- Job: one half of the envelope of a 20 kV vacuum capacitor. The unit is pumped out through this half, which is then sealed for good.
- Datum: the neck face, z = 0, on the axis; z runs toward the middle.
- Glass beads, 54 mm inside and 62 mm outside, are fused to the neck face.
- The other half is fused on at z = 53.5. Its rim is 122 mm outside and 116.4 mm inside.
- A copper sleeve 48.2 mm across passes through the neck.
- Live copper inside: a ring 88.4 mm across at z = 16.5 to 19, then cylinders up to 88 mm across, running past the rim. Keep 3.5 mm clear of them, and much further where the rims are flamed.
- Surface path from bead to rim: at least 60 mm.
- Load: 1 bar from outside. One bake at 400 °C.
- Needed: 1,000 a year.

The part must insulate, hold a vacuum and fuse to glass at both ends. Borosilicate tube worked on a glass lathe does all three, with an even 2.8 mm wall that heats and anneals evenly.

The neck is bored 54 mm to match the beads. A rounded shoulder leads to a body 101.6 mm across. Its 96 mm inside leaves 3.8 mm to the copper ring. Toward the rim the wall swells to 122 mm, so the flame works more than 14 mm from the cylinders. The outside path from bead to rim is about 70 mm.

Air pressure gives a hoop stress of 0.1 × 61 / 2.8 = 2.2 MPa at the bulge.

The exhaust opening sits on the body near the neck and leans toward it. After pumping it is melted shut to a short solid tip. The tip reaches about 56 mm from the axis, inside the bulge's 61 mm, so a flat surface parallel to the axis meets the bulge first.

A bell made with this tip already melted shut could not be pumped out. So the program draws the bell with an open exhaust tube in the tip's place, 8 mm outside and 5.6 mm inside, standing about 25 mm out from the wall, with a waist 6 mm outside and 3.2 mm inside about 5 mm out, where it is melted off. Until then the tube reaches about 75 mm from the axis, past the bulge.

The part in CadQuery (millimetres):

```python
"""Exhaust bell."""

import math

import cadquery as cq

GLASS_T = 2.8
BEAD_BORE_R = 27
NECK_X, BODY_R, BULGE_R = 53.5, 50.8, 61
BULGE_FOOT_X, BULGE_TOP_X = 20, 9
SHOULDER = [(BEAD_BORE_R, 0), (36, 0, 20), (BODY_R, 4, 14)]
BELL = [*SHOULDER, (BODY_R, NECK_X - BULGE_FOOT_X, 8), (BULGE_R, NECK_X - BULGE_TOP_X, 20), (BULGE_R, NECK_X)]
STEM = [(6, -2), (3, 3.5, 3), (3, 7, 3), (4, 10, 3), (4, 25)]  # the exhaust tube: open, with a waist where it is melted off
STEM_ROOM = [(4.2, -4), (1.6, 1.4, 3), (1.6, 7, 3), (2.8, 10, 3), (2.8, 26)]  # runs past the tube's end, so that it stays open
STEM_AT = (50, 0, 11)
STEM_LEAN = 20


def contour(corners):
    """Open profile whose inner corners (x, y, radius) are rounded."""
    line = cq.Workplane("XZ").moveTo(*corners[0])
    for before, (x, y, radius), after in zip(corners, corners[1:], corners[2:]):
        corner = cq.Vector(x, y)
        back = (cq.Vector(*before[:2]) - corner).normalized()
        ahead = (cq.Vector(*after[:2]) - corner).normalized()
        trim = radius / math.tan(back.getAngle(ahead) / 2)
        start, end = corner + back * trim, corner + ahead * trim
        line = line.lineTo(start.x, start.y).tangentArcPoint(end, relative=False)
    return line.lineTo(*corners[-1])


def make_plain_bell():
    body = (
        contour(BELL)
        .lineTo(BEAD_BORE_R, NECK_X)
        .close()
        .revolve(360, (0, 0, 0), (0, 1, 0))
    )
    # The hollow runs past the bore and the rim, so that both stay open
    bore_x, top_y = BEAD_BORE_R - 2 * GLASS_T, NECK_X + 2 * GLASS_T
    hollow = (
        contour([(bore_x, 0), *BELL[1:-1], (BULGE_R, top_y)])
        .lineTo(bore_x, top_y)
        .close()
        .offset2D(-GLASS_T)
        .revolve(360, (0, 0, 0), (0, 1, 0))
    )
    return body.cut(hollow)


def make_stem(corners):
    """Solid between a profile and its axis, set leaning on the shoulder."""
    return (
        contour(corners)
        .lineTo(0, corners[-1][1])
        .lineTo(0, corners[0][1])
        .close()
        .revolve(360, (0, 0, 0), (0, 1, 0))
        .rotate((0, 0, 0), (0, 1, 0), 90 + STEM_LEAN)
        .translate(STEM_AT)
    )


stem, room = (make_stem(profile) for profile in (STEM, STEM_ROOM))

result = make_plain_bell().union(stem).cut(room)
```
